When a side door of the litter robot is open, a slotted stay holds it. The stay slides on an M6 screw below the roof frame, and this part holds that screw.

The roof rail is 30 mm square, with a slot for M5 nuts along the middle of its outer side. The screw stands upright, its axis 6 mm outward of that side. The face that the stay's washer rubs on lies 127 mm below the slot's line, and the stay's middle 4 mm lower.

Friction is 30 N. A shove on the fully open door pulls with 420 N: 330 N along the rail and 260 N outward. Along the rail there is 40 mm of room beside the screw, and 25 mm outward. Yearly quantity 20, outdoors under a cover.

The M6 thread runs up into the edge of a plate, so the plate's thickness follows from it: 12 mm leaves 3 mm of metal either side. I cut it by laser from 6061-T6, then drill and tap it.

The plate is 140 mm high. It is 70 mm wide at the rail, inside the 40 mm limit, and tapers to 30 mm at the foot, where there is least bending. At the line of the screws, less their holes, the outward pull gives 260 x 131 / (53.5 x 12²/6) = 27 MPa.

The same pull pries the plate off the rail about its top edge, only 13 mm above the screws: 260 x 144/13 = 2.9 kN. Three M5 screws, 24 mm apart, share that with under 1 kN each. The pull along the rail turns the plate on them, with about 0.9 kN across each outer screw.

The model, in CadQuery:

```python
"""Stay hanger. Hangs from the side of a top rail; z runs along the rail's slot's normal, and y up from the tapped foot."""

import cadquery as cq

PROFILE = 30
FRAME_TOP = 1178
RAIL_Z = FRAME_TOP - PROFILE / 2
RAIL_LOW = FRAME_TOP - PROFILE
DOOR_TUBE = 20
SIDE_RAIL_ZS = (440, 1018)
STAY_T = 4
FRICTION_T = 2
STAY_HANGER = (70, 12)
STAY_SCREW_PITCH = 24
STAY_LUG_TOP = SIDE_RAIL_ZS[1] + DOOR_TUBE / 2
STAY_Z = STAY_LUG_TOP + FRICTION_T
STAY_HANGER_Z = STAY_Z + STAY_T + FRICTION_T
CLEAR = {3: 3.4, 4: 4.5, 5: 5.5, 6: 6.6, 8: 9, 10: 11}
PITCHES = {3: 0.5, 4: 0.7, 5: 0.8, 6: 1, 8: 1.25, 10: 1.5}


def tapped(point, d, depth):
    """A blind tapped hole up y: the thread, and beyond it the core hole with its drill point."""
    core, deep = (d - PITCHES[d]) / 2, depth + 3 * PITCHES[d]
    return (
        cq.Workplane("XY", origin=point)
        .polyline([(0, 0), (d / 2, 0), (d / 2, depth), (core, depth), (core, deep), (0, deep + 0.6 * core)])
        .close()
        .revolve(360, (0, 0), (0, 1))
    )


width, t = STAY_HANGER
foot = STAY_HANGER_Z
hanger = (
    cq.Workplane("XY")
    .polyline([
        (-15, 0),
        (15, 0),
        (width / 2, RAIL_LOW - foot),
        (width / 2, FRAME_TOP - 2 - foot),
        (-width / 2, FRAME_TOP - 2 - foot),
        (-width / 2, RAIL_LOW - foot),
    ])
    .close()
    .extrude(t)
    .edges("|Z")
    .fillet(4)
    .faces(">Z")
    .workplane(origin=(0, RAIL_Z - foot, t))
    .rarray(STAY_SCREW_PITCH, 1, 3, 1)
    .hole(CLEAR[5])
    .cut(tapped((0, 0, t / 2), 6, 12))
)

result = hanger
```
